When a robot's lamp drum is turned inward for travel, this cover closes the body's window and must lie flush with the shell around it. From the robot's upright axis the shell is 208 mm in radius inside and 211 mm outside, with a window 157 mm wide and 630 mm high; the drum's pivot lies 170 mm out on the window's centre line, its two end plates are 148 mm wide with rims of 208 mm radius, and their outer faces stand 627 mm apart. The panel turns through 180° with the drum past the window's edges, takes knocks and peroxide wipes, and is needed 400 times a year.

Flush closing gives the curve: 208 mm inside, 211 mm outside, so a 3 mm wall. I form ASA sheet over a cylinder of the inside radius, because the tool then controls the face that is glued to the end plates, and rout the outline.

The gap at the sides comes from the turning motion. The shell's inner edge lies 81.7 mm from the pivot. A panel 149 mm wide has its outer corners at 79.4 mm and passes with 2.3 mm to spare, at the price of a visible 4 mm gap. With a gap of 1.5 mm the corners would reach 81.4 mm and leave 0.3 mm, too little for formed parts.

Above and below nothing swings, so 1.5 mm is enough there and the panel is 627 mm high. The corners have a 3 mm radius, and narrow flats run along the inside of both long edges. The round tool can't form these, so the router cuts them after forming, 3 mm wide; the wall thins there to 2.1 mm at the very edge.

The model, in CadQuery:

```python
"""Bay panel. About the drum's pivot, as it stands with the bay shut."""

from math import sqrt
import cadquery as cq

WALL = 3
LAND = 3
BODY_R = 211
BAY_PIVOT_R = 170
BAY_Z = (380, 1010)
PANEL_HALF = 74.5
DRUM_H = BAY_Z[1] - BAY_Z[0] - 3

OUTSIDE = 300  # cuts run out to here


def land(half):
    """How far out a panel begins, so that its edges have flats inside to lie on"""
    return sqrt((BODY_R - WALL) ** 2 - (half - LAND) ** 2)


start = land(PANEL_HALF) - BAY_PIVOT_R

panel_line = (
    cq.Workplane("XZ")
    .workplane(offset=start)
    .center(0, DRUM_H / 2)
    .rect(2 * PANEL_HALF, DRUM_H)
    .extrude(OUTSIDE - start)
    .edges("|Y")
    .fillet(3)
)

result = (
    cq.Workplane("XY", origin=(0, BAY_PIVOT_R, -1))
    .circle(BODY_R)
    .circle(BODY_R - WALL)
    .extrude(DRUM_H + 2)
    .intersect(panel_line)
)
```
